Design the lower closure of a gripper's air cylinder, 1,500 a year. Heights are measured down from the housing's underside, where the cylinder's mouth is 58.4 mm wide and a gasket seals. The piston, 46 mm across at its lower end, comes down to 19.5 mm and lands there on a 20 mm foot, with 2,030 N at every empty stroke; opening air reaches 6.5 bar. Air enters the mouth from 3 mm above the underside.

The robot adapter lies 6 mm down and has a recess 66 mm wide and 18 mm deep. On a 79 mm circle, M6 bolts pass at 30, 150 and 270°, 5 mm pins at 120 and 300°, and the housing offers M4 threads at 63, 106, 135, 185, 235, 285, 314 and 357°. Air feeds pass 37.5 mm out at 12 and 48°, each with a 4 × 1.5 mm O-ring or an M4 plug. Switches of 6.5 mm stand 39.5 mm out at 90 and 210°.

The landing piston governs this part, more than the air does. Pressure alone bends the 3.5 mm floor to about 0.75 × 0.65 × (26.5 / 3.5)² = 28 MPa. The 2,030 N landing is estimated at 72 MPa, so an R3 fillet joins floor and wall. That figure needs a fatigue test.

Being round, the cup is turned from 6061-T6 bar in two chuckings, then drilled, notched and anodised. The boss is 65 mm across and reaches 17 mm into the adapter's recess. Its 53 mm inside leaves 3.5 mm round the piston for air. A spigot 3 mm high centres the cap with 0.08 mm play and ends just under the air inlet.

The flange is 6 mm thick. Its eight M4 screws are countersunk below the face, so the adapter sits flat; they share the landing load at about 250 N each. Two open notches let switches and cables out. They are 7.5 mm wide about the switch centres, which leaves a switch 0.5 mm a side. A 6.6 mm notch would leave 0.05 mm; the spigot's play alone can take 0.04 mm of that, and only the screws hold the cap's angle, so a switch might jam.

The part in CadQuery (millimetres):

```python
"""Cap. Z counts up from the boss's lower end; the housing's underside lies at Z = 23."""

from math import cos, radians, sin
import cadquery as cq

BODY_D = 90
JAW_ANGLES = (90, 210, 330)
FACET_ANGLES = (30, 150, 270)
SWITCH_ANGLES = JAW_ANGLES[:2]      # the jaws that carry a cam, over a proximity switch
PORT_SIDE = FACET_ANGLES[0]         # the air ports lie under this facet
EDGE = 0.4                          # chamfer on edges in view
LEAD = 0.3                          # lead-in on seats and spigots
MOUNT_PCD = 79
MOUNT_D = 7
PLUG_THREAD = 4
SWITCH_R = 39.5                     # 6.5 mm smooth-barrel switches, IEC 60947-5-2
CHANNEL_W = 7.5                     # the notches match the housing's cable channels: 0.5 a side round a switch
ROOF = 23.5
MOUTH_D = 58.4
PORT_SPREAD = 18
PORTS = ((PORT_SIDE - PORT_SPREAD, 4.5), (PORT_SIDE + PORT_SPREAD, ROOF))   # angle, and height above the housing's underside: opening, closing
FEED_R = 37.5
FEED_SEAT_D, FEED_SEAT_DEPTH = 7, 1.1                   # for O-rings 4 x 1.5
BOSS_D, BOSS_H, FLANGE_T = 65, 17, 6
CAP_H = BOSS_H + FLANGE_T
CAP_BORE_D, CAP_FLOOR = 53, 3.5
CAP_ROOT = 3                        # fillet between wall and floor, which bends each time the piston lands on it
SPIGOT_H, SPIGOT_PLAY = 3, 0.08
CAP_SCREW_PCD = 79
CAP_SCREW_ANGLES = [PORT_SIDE + side * a for a in (33, 76, 105, 155) for side in (1, -1)]
CAP_SCREW_HOLE = 4.5
CAP_SCREW_SINK = 9.4
DOWEL_HOLE = 5.3                    # the pins pass freely through the flange
DOWEL_ANGLES = (PORT_SIDE + 90, PORT_SIDE - 90)
BODY_R = BODY_D / 2


def ring(r, angles):
    """Points on a circle, for work from below, where Y is reversed."""
    return [(r * cos(radians(a)), -r * sin(radians(a))) for a in angles]


boss, room, spigot, top = BOSS_D / 2, CAP_BORE_D / 2, (MOUTH_D - SPIGOT_PLAY) / 2, CAP_H + SPIGOT_H
feeds = [angle for angle, _ in PORTS]

# flanged cup
cap = (
    cq.Workplane("XZ")
    .polyline([
        (0, 0), (boss - EDGE, 0), (boss, EDGE), (boss, BOSS_H), (BODY_R - LEAD, BOSS_H), (BODY_R, BOSS_H + LEAD),
        (BODY_R, CAP_H - LEAD), (BODY_R - LEAD, CAP_H), (spigot, CAP_H), (spigot, top - LEAD), (spigot - LEAD, top),
        (room + LEAD, top), (room, top - LEAD), (room, CAP_FLOOR), (0, CAP_FLOOR),
    ])
    .close()
    .revolve(360, (0, 0, 0), (0, 1, 0))
)

# fillet round the floor
cap = cap.edges(cq.selectors.NearestToPointSelector((0, 0, CAP_FLOOR))).fillet(CAP_ROOT)

# notches for the switches and their cables
notches = (
    cq.Workplane("XY", origin=(0, 0, BOSS_H))
    .polarArray(SWITCH_R + CHANNEL_W / 2, SWITCH_ANGLES[0], SWITCH_ANGLES[1] - SWITCH_ANGLES[0], 2, fill=False)
    .slot2D(2 * CHANNEL_W, CHANNEL_W)
    .extrude(FLANGE_T)
)
cap = cap.cut(notches)

# holes for mounting bolts, dowels, cap screws and air feeds
underside = cq.Plane(origin=(0, 0, BOSS_H), xDir=(1, 0, 0), normal=(0, 0, -1))
result = (
    cap.copyWorkplane(cq.Workplane(underside))
    .pushPoints(ring(MOUNT_PCD / 2, FACET_ANGLES))
    .cskHole(MOUNT_D, MOUNT_D + 2 * LEAD, 90)
    .pushPoints(ring(MOUNT_PCD / 2, DOWEL_ANGLES))
    .cskHole(DOWEL_HOLE, DOWEL_HOLE + 2 * LEAD, 90)
    .pushPoints(ring(CAP_SCREW_PCD / 2, CAP_SCREW_ANGLES))
    .cskHole(CAP_SCREW_HOLE, CAP_SCREW_SINK, 90)
    .pushPoints(ring(FEED_R, feeds))
    .cboreHole(PLUG_THREAD, FEED_SEAT_D, FEED_SEAT_DEPTH)
)
```
